We need the body of a robot arm's largest joint. Heights count from its open end, along the joint's axis.

- Reducer 80 mm across, 36 high, then two 2.5 mm motor flanges of that diameter. Six M3 screws on a 73 mm circle clamp all three from the open end; a 3 mm dowel sits opposite the side branch.
- Motor 64 mm across up to 69.5, circuit board 76 mm across up to 81, with a notch of 5 mm radius round each cap screw.
- Side branch: the next link's 76 mm spigot enters square to the axis at height 56, 11 mm deep; its shoulder is 64 mm from the axis. Six radial M4 countersunk screws, under a rubber band 2 mm thick and 90 mm across.
- Cap: 90 mm across, on a plane that rises 23 degrees toward the branch and crosses the axis at 83.4. Three M3 screws parallel to the axis at 39.5 mm radius, one of them opposite the branch.
- A seal lip runs on the open end at 88 mm diameter.

Peak torque 57 N m. IP67. 120 a year, no dies.

A barrel with a side branch, hollow throughout, would be mostly chips if milled from solid. At 120 a year without dies it is sand cast in A356. One core forms the whole inside and is held at three openings: open end, branch and cap.

The barrel is 90 mm outside. That leaves 5 mm round the reducer's 80 mm bore and gives the seal lip a face to run on. Above, the wall is 4 mm and clears the board by 3 mm. Torque puts only about 1 MPa in the barrel, so casting and boring set these walls.

An inner ring at height 41 stops the reducer and motor flanges. It is 8 mm thick, for M3 threads in cast metal, and its 65 mm hole passes the motor.

The branch's neck is milled down to 86 mm under the band, which leaves 5 mm for the M4 countersinks. Three bosses rise from the ring to the slanted rim for the cap screws. The two beside the branch pass the board in its notches, 1 mm clear. Bores, faces and threads are machined; the outside is powder coated.

CAD program (CadQuery, mm):

```python
"""Shoulder housing."""

from math import cos, radians, sin, tan
import cadquery as cq

WALL, GAP, BAND_T = 4, 0.5, 2  # cast wall, running gap of a joint, sealing band
CAP_ANGLES = (60, 180, 300)
RING_SCREWS = 6
DOWEL_DEEP = 4
FLANGE_T = 2.5
RING_T = 8


class JointSize:
    """One size of arm joint. z runs from the housing's open end to its cap, x along the branch."""

    def __init__(j, d, centre, reach, slant, band, socket, screw, gear_d, gear_l, gear_pcd, stator):
        j.d, j.centre, j.reach, j.slant = d, centre, reach, slant
        j.band, j.socket, j.screw = band, socket, screw
        j.gear_d, j.gear_pcd = gear_d, gear_pcd
        j.r = d / 2
        j.rim = centre + j.r + 1.5 - j.r * tan(radians(slant))  # the slanted rim, on the axis
        j.cap_r = j.r - 5.5  # cap screws
        j.spot = round(slant / 24, 1)  # their spot faces just level the slanted rim
        j.seat = gear_l + 2 * FLANGE_T  # the housing's ring, on which can, plate and reducer are clamped
        j.can_d = stator + 4


SHOULDER = JointSize(d=90, centre=56, reach=64, slant=23, band=11, socket=76, screw=4,
                     gear_d=80, gear_l=36, gear_pcd=73, stator=60)
PITCH = {2: 0.4, 3: 0.5, 4: 0.7, 5: 0.8, 6: 1, 8: 1, 10: 1, 12: 1.75}
CLEAR = {2: 2.2, 3: 3.4, 4: 4.5, 5: 5.5, 6: 6.6}
SUNK = 2.24  # countersunk head, ISO 10642, times the thread


def turned(corners):
    """A round piece about z, from corners (diameter, z) of half its section."""
    return (
        cq.Workplane("XZ")
        .polyline([(d / 2, z) for d, z in corners])
        .close()
        .revolve(360, (0, 0, 0), (0, 1, 0))
    )


def polar(r, angle):
    return r * cos(radians(angle)), r * sin(radians(angle))


def circle_of(pcd, count, start):
    return [polar(pcd / 2, start + k * 360 / count) for k in range(count)]


def spoke(r, z, angle):
    """A place on a barrel, with its z pointing outward."""
    return cq.Location((0, 0, 0), (0, 0, 1), angle) * cq.Location((r, 0, z), (0, 1, 0), 90)


def cut_at(part, places, tool):
    for place in places:
        part = part.cut(tool.val().moved(place))
    return part


def hole(d, depth):
    return turned([(0, 0), (d, 0), (d, -depth), (0, -depth)])


def stepped(d, depth, core, core_depth):
    """A blind hole with a narrower core that ends in the drill's point."""
    return turned([(0, 0), (d, 0), (d, -depth), (core, -depth), (core, -core_depth), (0, -core_depth - 0.3 * core)])


def tapped(d, depth):
    """Blind threads; the core hole runs two pitches deeper."""
    return stepped(d, depth, d - PITCH[d], depth + 2 * PITCH[d])


def dowel_hole(d, depth):
    """Blind and reamed; the pilot hole runs a little deeper."""
    return stepped(d, depth, d - 0.2, depth + 0.5)


def countersunk(d, depth, deeper=0):
    return turned([(0, 1), (SUNK * d + 2 * deeper + 2, 1), (CLEAR[d], (CLEAR[d] - SUNK * d) / 2 - deeper), (CLEAR[d], -depth), (0, -depth)])


RING_ANGLES = [(k + 0.5) * 360 / RING_SCREWS for k in range(RING_SCREWS)]
RING_SINK = 0.3  # the heads of the radial screws lie under the neck's curve


def neck_screws(j):
    """The radial screws of a neck; z = 0 is the open end of the joint that it takes."""
    return [spoke(j.r - BAND_T, -(j.band + GAP) / 2, a) for a in RING_ANGLES]


def branch(j):
    """The open end of whatever a housing's branch takes."""
    return cq.Plane(origin=(j.reach, 0, j.centre), xDir=(0, 0, 1), normal=(1, 0, 0))


def rim_plane(j):
    a = radians(j.slant)
    return cq.Plane(origin=(0, 0, j.rim), xDir=(cos(a), 0, sin(a)), normal=(-sin(a), 0, cos(a)))


def cap_screws(j):
    """Where they pass the rim."""
    return [(x, y, j.rim + x * tan(radians(j.slant))) for x, y in (polar(j.cap_r, a) for a in CAP_ANGLES)]


BOSS_D, SPOT_D, CAP_THREAD, BRANCH_STEP, RIDGE_W = 8, 4, 8, 0.8, 5


def housing_room(j):
    """The inside of a joint housing."""
    tall = j.centre + j.r + 12
    bosses = (
        cq.Workplane("XY", origin=(0, 0, j.seat + 1))
        .polarArray(j.cap_r + 4, CAP_ANGLES[0], 360, len(CAP_ANGLES))
        .slot2D(8 + BOSS_D, BOSS_D)
        .extrude(tall)
    )
    web = (
        cq.Workplane("XY", origin=(0, 0, j.seat))
        .circle((j.d - 3) / 2)
        .circle((j.can_d + 1) / 2)
        .extrude(RING_T)
        .union(bosses)
    )
    bore = turned([(0, -12), (j.gear_d, -12), (j.gear_d, j.seat + 2), (j.d - 2 * WALL, j.seat + 4), (j.d - 2 * WALL, tall), (0, tall)])
    branch_bore = cq.Workplane(branch(j)).circle(j.socket / 2 - 2).extrude(-j.reach)
    return bore.union(branch_bore).cut(web)


def housing_body(j):
    """Barrel and branch, before the rim is cut."""
    step = cq.Workplane(branch(j)).workplane(offset=-j.band)
    length = j.reach - j.band
    return (
        cq.Workplane("XY")
        .circle(j.r)
        .extrude(j.centre + j.r + 8)
        .union(step.circle(j.r - BRANCH_STEP).extrude(-length))
        .union(step.circle(j.r - BAND_T).extrude(j.band - GAP))
        .union(step.rect(RIDGE_W, j.d - 0.4).extrude(-length))  # the ridge along each side of the branch
    )


def make_housing(j):
    above_rim = cq.Workplane(rim_plane(j)).rect(4 * j.d, 4 * j.d).extrude(2 * j.d)
    housing = housing_body(j).cut(housing_room(j)).cut(above_rim)

    neck = cq.Location(branch(j))
    socket = turned([(0, -j.band), (j.socket, -j.band), (j.socket, -GAP - 0.4), (j.socket + 0.8, -GAP), (0, -GAP)])
    housing = cut_at(housing, [neck], socket)
    housing = housing.cut(turned([(0, 0), (j.gear_d + 1, 0), (j.gear_d, 0.5), (0, 0.5)]))
    housing = cut_at(housing, [neck * p for p in neck_screws(j)],
                     countersunk(j.screw, j.r - BAND_T - j.socket / 2 + 0.2, RING_SINK))

    gear_screws = [cq.Location((x, y, j.seat), (1, 0, 0), 180) for x, y in circle_of(j.gear_pcd, RING_SCREWS, 30)]
    gear_dowel = cq.Location((-j.gear_pcd / 2, 0, j.seat), (1, 0, 0), 180)
    housing = cut_at(housing, gear_screws, hole(3, RING_T))
    housing = cut_at(housing, [gear_dowel], dowel_hole(3, DOWEL_DEEP))

    housing = cut_at(housing, [cq.Location((x, y, z + 2)) for x, y, z in cap_screws(j)], hole(SPOT_D, 2 + j.spot))
    housing = cut_at(housing, [cq.Location((x, y, z - j.spot)) for x, y, z in cap_screws(j)], tapped(3, CAP_THREAD))
    return housing


result = make_housing(SHOULDER)
```
